- Front cover over the sealed hull of an amphibious robot. It sheds knocks and spray but may flood. 25 a year.
- Coordinates: x from the middle, y aft, z up from the ground.
- It stands on the hull lid at z 239.5, on M4 screws from below at x ±139.5, y -216 and -158. They reach 5.7 above the lid.
- Next cover aft: seam at y -145, leaning to -132 at the top. Shared profile: flank x 195 from z 243 up to z 291, slope to x 135 at z 333, raised deck at z 338 within x ±106.
- Nose piece below: seam at z 257, front y -335 within x ±137, cut back to x 195 at y -286, where the seam drops to z 243. Between them they form a round neck behind a lamp dome, Ø137 at z 234, whose back stands at y -339.
- An air grille, 132 × 52, lies in the sloping front, with screws 150 apart.
- A deck hatch crosses the aft seam; its front M3 screws are at x ±33.5, y -183. Through its opening the hull's service hatch, 78.4 × 163.4, and then the battery, 50 × 130 with its front at y -183, are lifted out.
- Grab rails, Ø12.7 at x ±112, leave room below them up to z 339 as far forward as y -210. From there they slope down and inward, to leave room up to z 281 at x ±87, y -335. The neck stands between them.
- The tracks run below the sides, at x 154 to 238, up to z 227.

The hood is a large, thin, faceted shell with feet, bosses and openings facing several ways. A mould for that is out of reach at 25 a year, so it is powder printed in PA12 and painted.

The skin is 1.5 mm. It carries no water pressure, since the space below may flood. At the aft and lower seams the edges stop 0.2 mm short, which gives a 0.4 mm joint with a neighbour made the same way. Where the lower seam drops at y -286, the nose piece runs up to the line and the hood alone keeps the 0.4 mm.

Four 11 mm feet stand on the lid with melted-in M4 inserts. A 1.6 mm web ties each foot to the flank, so the screws pull on the shell and not on a lone post.

The grille lies behind a 126 × 46 opening, with two bosses inside the skin for tapping screws from within. At the deck, the opening narrows to 56 mm at its front end and leaves room for two bosses with M3 inserts. A shallow field round the grille and a line on each flank are 0.5 mm deep.

The part in CadQuery (millimetres):

```python
"""Hood."""

import math
import cadquery as cq

SIDES = (-1, 1)
SHEET = 1.52
PLATE = 4.76
PILOT = {2.2: 1.7, 2.9: 2.3, 3.5: 2.8}  # for tapping screws
INSERT_D = 5  # heat-set insert M4
TUB_BOW = -287
RIM_TOP = 238
RIM_X = 144
RIM_SCREW_IN = 4.5
RIM_Z, LID_TOP = RIM_TOP - PLATE, RIM_TOP + SHEET
RIM_BOW = TUB_BOW - 12
RIM_SCREW_X = RIM_X - RIM_SCREW_IN
WALL, SEAM, CREASE_R = 1.5, 0.4, 7
SHELL_X, SHELL_Z, CREASE_Z = 195, 243, 291  # the flank, its foot and its top
DECK_X, DECK_Z, PLINTH_X, PLINTH_Z = 135, 333, 106, 338
NOSE_X, NOSE_Y, CORNER_Y = 137, -335, -286
FASCIA_Z, BROW_Z, GLACIS_Y = 257, 268, -218
CHIN_X, CHIN_Y, CHIN_Z, CHIN_TOP = 139, -308, 163, 212
STERN_Y, TRANSOM_Y = 277, 258
FRONT_SEAM = [(-145, SHELL_Z - 10), (-145, CREASE_Z), (-132, DECK_Z), (-132, PLINTH_Z + 10)]
VENT_SIZE = (132, 52)
VENT_DOWN = 38
VENT_SCREWS = [(-75, 0), (75, 0)]
SCORE_W = 0.7
SCORE_DEEP = 0.5
HOOD_LINE_YS, HOOD_LINE_Z = (-221, -151), 279
GLACIS_FIELD, GLACIS_FIELD_DOWN = (176, 104), 58  # a sunken field round the vent
HATCH_Y = -94
HATCH_SCREWS = [(s * 33.5, HATCH_Y - 89) for s in SIDES]
HATCH_WAY, HATCH_NOSE = (82, 167), (56, 183)  # the service hatch passes the one, the battery the other
DOME_Z = 234
BARREL_Y = -339
BARREL_D = 137
DOME_MOUNT_R = 54
COVER_HOLES = [(s * RIM_SCREW_X, y) for y in (-216, -158) for s in SIDES]


def slab(size, radius, z0, z1, plane, at=(0, 0)):
    """A plate with round corners."""
    face = cq.Sketch().rect(*size).vertices().fillet(radius)
    return cq.Workplane(plane).workplane(offset=z0).pushPoints([at]).placeSketch(face).extrude(z1 - z0)


def boss(d, z0, z1, spots=((0, 0),), plane="XY"):
    return cq.Workplane(plane).workplane(offset=z0).pushPoints(list(spots)).circle(d / 2).extrude(z1 - z0)


def block(xs, ys, zs):
    spans = (xs, ys, zs)
    size = [max(span) - min(span) for span in spans]
    return cq.Workplane("XY", origin=tuple(min(span) for span in spans)).box(*size, centered=False)


def both(size):
    return -size, size


def beyond(corners, offset):
    """All that lies past the plane through three points, seen from the middle of the shell."""
    a, b, c = (cq.Vector(*p) for p in corners)
    out = (b - a).cross(c - a).normalized()
    out = out * math.copysign(1, out.dot(a - cq.Vector(0, 0, SHELL_Z + 20)))
    plane = cq.Plane(origin=a + out * offset, xDir=b - a, normal=out)
    return cq.Workplane(plane).rect(3000, 3000).extrude(1000)


def faceted(corners, inset):
    """The solid inside the facets through these corners and inside the same on the other side."""
    solid = block(both(300), both(450), (50, 450))
    for trio in corners:
        for s in SIDES:
            solid = solid.cut(beyond([(s * x, y, z) for x, y, z in trio], -inset))
    return solid


def level(z):
    return (0, 0, z), (1, 0, z), (0, 1, z)


def slope(a, b):
    """A facet right across the robot, through two points (y, z)."""
    return (0, *a), (1, *a), (0, *b)


FACETS = [((SHELL_X, 0, 0), (SHELL_X, 1, 0), (SHELL_X, 0, 1)),  # flank
          ((SHELL_X, 0, CREASE_Z), (SHELL_X, 1, CREASE_Z), (DECK_X, 0, DECK_Z)),  # shoulder
          ((SHELL_X, -228, CREASE_Z), (SHELL_X, CORNER_Y, FASCIA_Z + 1), (NOSE_X, NOSE_Y, FASCIA_Z + 1)),  # brow
          ((SHELL_X, CORNER_Y, 0), (SHELL_X, CORNER_Y, 1), (NOSE_X, NOSE_Y, 0)),  # front corner
          slope((GLACIS_Y, DECK_Z), (NOSE_Y, BROW_Z)), slope((NOSE_Y, 0), (NOSE_Y, 1)), slope((NOSE_Y, CHIN_TOP), (CHIN_Y, CHIN_Z)),
          slope((STERN_Y, 0), (STERN_Y, 1)), level(DECK_Z), level(CHIN_Z)]
PLINTH = [((PLINTH_X, 0, PLINTH_Z), (PLINTH_X, 1, PLINTH_Z), (PLINTH_X + 3, 0, DECK_Z)),
          slope((GLACIS_Y + 10, PLINTH_Z), (GLACIS_Y + 3, DECK_Z)), slope((TRANSOM_Y - 9, PLINTH_Z), (TRANSOM_Y - 6, DECK_Z)),
          level(PLINTH_Z)]
WING = (SHELL_X, CORNER_Y, SHELL_Z), (NOSE_X - 4, NOSE_Y, CHIN_TOP), (CHIN_X, CORNER_Y, 236)  # the underside over the track
GLACIS = cq.Plane(origin=(0, GLACIS_Y, DECK_Z), xDir=(1, 0, 0), normal=(0, BROW_Z - DECK_Z, GLACIS_Y - NOSE_Y))
VENT = cq.Plane(origin=GLACIS.toWorldCoords((0, -VENT_DOWN, 0)), xDir=(1, 0, 0), normal=(0, BROW_Z - DECK_Z, GLACIS_Y - NOSE_Y))
BARREL = cq.Plane(origin=(0, BARREL_Y, DOME_Z), xDir=(1, 0, 0), normal=(0, -1, 0))
DECK = cq.Plane(origin=(0, 0, PLINTH_Z), xDir=(1, 0, 0), normal=(0, 0, 1))


def creased(inset):
    return (
        faceted(FACETS, inset)
        .edges()
        .filter(lambda e: e.Center().z > CHIN_TOP - 5 and e.Center().y < STERN_Y - 20)
        .fillet(CREASE_R - inset)
    )


def shell_body(inset):
    """The shell's outside, or with an inset the room in it."""
    plinth = faceted(PLINTH, inset).intersect(block(both(300), both(400), (DECK_Z - 2.5, 400)))
    body = creased(inset).union(plinth).union(boss(BARREL_D - 2 * inset, -70, -2.5 * inset, plane=BARREL))
    for s in SIDES:
        track_room = block((s * (CHIN_X - inset), s * 300), (-400, CORNER_Y + 5), (0, 300))
        body = body.cut(track_room.cut(beyond([(s * x, y, z) for x, y, z in WING], inset)))
    return body.cut(block(both(300), (CORNER_Y, 400), (0, SHELL_Z + inset)))


def shell():
    return (
        shell_body(0)
        .cut(shell_body(WALL))
        .cut(block(both(RIM_X + 3), (RIM_BOW - 1, STERN_Y - 8), (RIM_Z - 1, SHELL_Z + WALL + 1)))  # open over the lid
        .cut(boss(2 * DOME_MOUNT_R - 10, -6, 1, plane=BARREL))
    )


def cover_feet(body, spots):
    """Feet that stand on the lid's edge, each with an insert and a web up to the flank."""
    for x, y in spots:
        s = math.copysign(1, x)
        web = (
            cq.Workplane("XZ", origin=(0, y, 0))
            .polyline([(x, SHELL_Z + 1), (s * (SHELL_X - 1), SHELL_Z + 1), (s * (SHELL_X - 1), CREASE_Z - 8), (x, SHELL_Z + 7)])
            .close()
            .extrude(0.8, both=True)
        )
        body = body.union(web).union(block((x, s * (RIM_X + 5)), (y - 5.5, y + 5.5), (SHELL_Z, SHELL_Z + 5)))
    return body.union(boss(11, LID_TOP, SHELL_Z + 9, spots)).cut(boss(INSERT_D, LID_TOP, LID_TOP + 10, spots))


def hatch_seat(body, spots):
    """The opening under the deck's hatch, and bosses for its screws' inserts."""
    for size in (HATCH_WAY, HATCH_NOSE):
        body = body.cut(slab(size, 5, -WALL, 0, DECK, (0, HATCH_Y)))
    return body.union(boss(8.5, -8.5, -1, spots, DECK)).cut(boss(4, -7.5, 0, spots, DECK))


field = slab(GLACIS_FIELD, 6, -SCORE_DEEP, 0, VENT, (0, VENT_DOWN - GLACIS_FIELD_DOWN))
field = field.cut(boss(BARREL_D, -80, 0, plane=BARREL))

length = (
    cq.Workplane("YZ")
    .polyline([(-400, SHELL_Z - 10), (-400, 400)] + [(y - SEAM / 2, z) for y, z in FRONT_SEAM[::-1]])
    .close()
    .extrude(300, both=True)
)

hood = (
    shell()
    .intersect(length)
    .cut(block(both(300), (-400, CORNER_Y + SEAM), (0, FASCIA_Z + SEAM / 2)))
    .cut(block(both(300), (-400, 0), (0, SHELL_Z)))
    .cut(block(both(100), (-400, BARREL_Y + 0.3), (0, 400)))
    .cut(slab((VENT_SIZE[0] - 6, VENT_SIZE[1] - 6), 3, -3, 0.01, VENT))
    .cut(field)
    .union(boss(7, -9, -1, VENT_SCREWS, VENT))
    .cut(boss(PILOT[2.9], -9, -1.5, VENT_SCREWS, VENT))
)
hood = cover_feet(hood, COVER_HOLES)
hood = hatch_seat(hood, HATCH_SCREWS)
for s in SIDES:
    hood = hood.cut(block((s * (SHELL_X - SCORE_DEEP), s * SHELL_X), HOOD_LINE_YS, (HOOD_LINE_Z, HOOD_LINE_Z + SCORE_W)))

result = hood
```
